Please design the seal between the two metal halves of a small outdoor camera body. The halves close metal to metal.

One half has a groove 1.5 mm wide and 1.15 mm deep; the other is flat over it. With the body's centre as datum, the groove's centre line is 86.8 mm long and 17.8 mm wide overall. It passes inside six screws at (±41, ±7.5), (11.5, 7.5) and (-11.5, -7.5), 2.6 mm from their centres, with 1.9 mm radii where it turns away from them. Fitters press the seal in by hand, and it must stay there while the half is turned over.

IP67, -30 to 85 C, car-wash water. The screws are only M2, so closing force should be low. One per camera, 30,000 a year.

Low closing force and -30 C both favour soft silicone, compression-moulded as one closed ring, so there is no joint to leak. The ring follows the groove's centre line exactly, bends round the screws included, and goes in without stretching. It clears each groove wall by 0.2 mm, so a plain ring would fall out when the half is turned over. Ten pairs of pips hold it, one pip on each side at mid-height. The pairs sit on the straight runs, 17 to 25 mm apart along the ring. Each pip is 1 mm long, 0.4 mm high and stands out 0.3 mm, which makes the ring 1.7 mm wide there, to grip in the 1.5 mm groove.

Its section is 1.1 mm wide and 1.5 mm high. Closed, it is pressed to the groove's 1.15 mm depth: 0.35 / 1.5 = 23 % squeeze. Rubber doesn't shrink in volume, so it needs room to spread sideways. With 0.5 mm rounded edges the section is 1.44 mm² in a groove of 1.73 mm², or 83 % full. A pair of pips adds 2 x 0.3 x 0.4 = 0.24 mm², which makes it 97 % full there, and over that 1 mm the rubber can also spread along the groove.

Both faces are alike, but the ring goes in only one way up: the two middle screws lie on a diagonal, and turned over, its middle bends fall where the groove runs straight. Turned end for end, it still fits. The mould parts at mid-height, which keeps flash off the two sealing faces.

The model, in FreeCAD:

```python
"""Cover gasket."""

import FreeCAD as App
import Part
from FreeCAD import Vector

CORNER_SCREW_X, MIDDLE_SCREW_X, COVER_SCREW_Y = 41, 11.5, 7.5
MIDDLE_SCREWS = [(side * MIDDLE_SCREW_X, side * COVER_SCREW_Y) for side in (-1, 1)]
COVER_SCREWS = [(i * CORNER_SCREW_X, j * COVER_SCREW_Y) for i in (-1, 1) for j in (-1, 1)] + MIDDLE_SCREWS
GASKET_LINE, GASKET_CORNER, GASKET_BYPASS = (86.8, 17.8), 1.9, 2.6  # its centre line, and that line's radius at corners and round the screws
GASKET_W = 1.1
GASKET_T = 1.5
GASKET_R = 0.5
PIP_L, PIP_H, PIP_OUT = 1, 0.4, 0.3  # pips that grip the groove's walls
PIP_X = (-30, -12, 5, 25)  # on the straight runs at +y; those at -y are the same turned end for end


def rim_plate(inset):
    """The outline so far inside the gasket's centre line, which passes inside all the cover screws."""
    screws = [
        Part.Face(Part.Wire(Part.makeCircle(GASKET_BYPASS + GASKET_CORNER, Vector(x, y, 0))))
        for x, y in COVER_SCREWS
    ]
    length, width = (size - 2 * GASKET_CORNER for size in GASKET_LINE)
    outline = Part.makePlane(length, width, Vector(-length / 2, -width / 2, 0)).cut(screws).Faces[0]
    return outline.makeOffset2D(GASKET_CORNER - inset).extrude(Vector(0, 0, GASKET_T))


def pip_pairs(points, length, width):
    """Bars across the ring at mid-height, whose ends stand out as pips."""
    return [
        Part.makeBox(length, width, PIP_H, Vector(x - length / 2, y - width / 2, (GASKET_T - PIP_H) / 2))
        for x, y in points
    ]


side_pips = [(side * x, side * GASKET_LINE[1] / 2) for side in (-1, 1) for x in PIP_X]
end_pips = [(side * GASKET_LINE[0] / 2, 0) for side in (-1, 1)]

gasket = rim_plate(-GASKET_W / 2).cut(rim_plate(GASKET_W / 2))
rim_edges = [edge for edge in gasket.Edges if edge.BoundBox.ZLength < GASKET_T / 2]
gasket = gasket.makeFillet(GASKET_R, rim_edges)
gasket = gasket.multiFuse(
    pip_pairs(side_pips, PIP_L, GASKET_W + 2 * PIP_OUT)
    + pip_pairs(end_pips, GASKET_W + 2 * PIP_OUT, PIP_L)
)

result = gasket
Part.show(result)
```
